- Anchors the fixed end of an energy chain in a cable trough on an overhead gantry.
- The trough is 3 mm steel sheet. Its floor is flat for 148 mm between the bends.
- The chain's end bracket has a foot of 60 × 124 mm, 60 mm along the trough. Its two 5.5 mm holes lie across the trough, 56 mm either side of the centre.
- The bracket is 40 mm high and is held by two M5 × 45 screws from above.
- The chain tugs along the trough with less than 100 N each time the trolley starts or stops.
- Dry hall; the bracket comes off when cables are changed.
- Four a year.

The screws reach 45 - 40 = 5 mm below the bracket. The trough's own 3 mm would give them fewer than four threads, so the bracket needs a thicker seat.

A 10 mm plate of S235 gives all 5 mm of thread, about six turns, and the screw tips never touch the trough. The plate is 60 × 126 mm, 1 mm beyond the bracket on each side, which leaves 11 mm of flat floor on both sides for the weld.

It is laser-cut, and its two holes are drilled and tapped M5 at 112 mm. The plate is welded into the trough and painted with it. A tug of 100 N is small for two M5 screws, so nothing else is added.

The model, in CadQuery:

```python
"""Carrier pad."""

import cadquery as cq

CARRIER_END, CARRIER_SCREWS = (60, 124, 40), [(0, -56), (0, 56)]
CARRIER_PAD = (CARRIER_END[0], CARRIER_END[1] + 2, 10)

length, width, thick = CARRIER_PAD

result = (
    cq.Workplane("XY")
    .rect(length, width)
    .pushPoints(CARRIER_SCREWS)
    .circle(5 / 2)
    .extrude(thick)
)
```
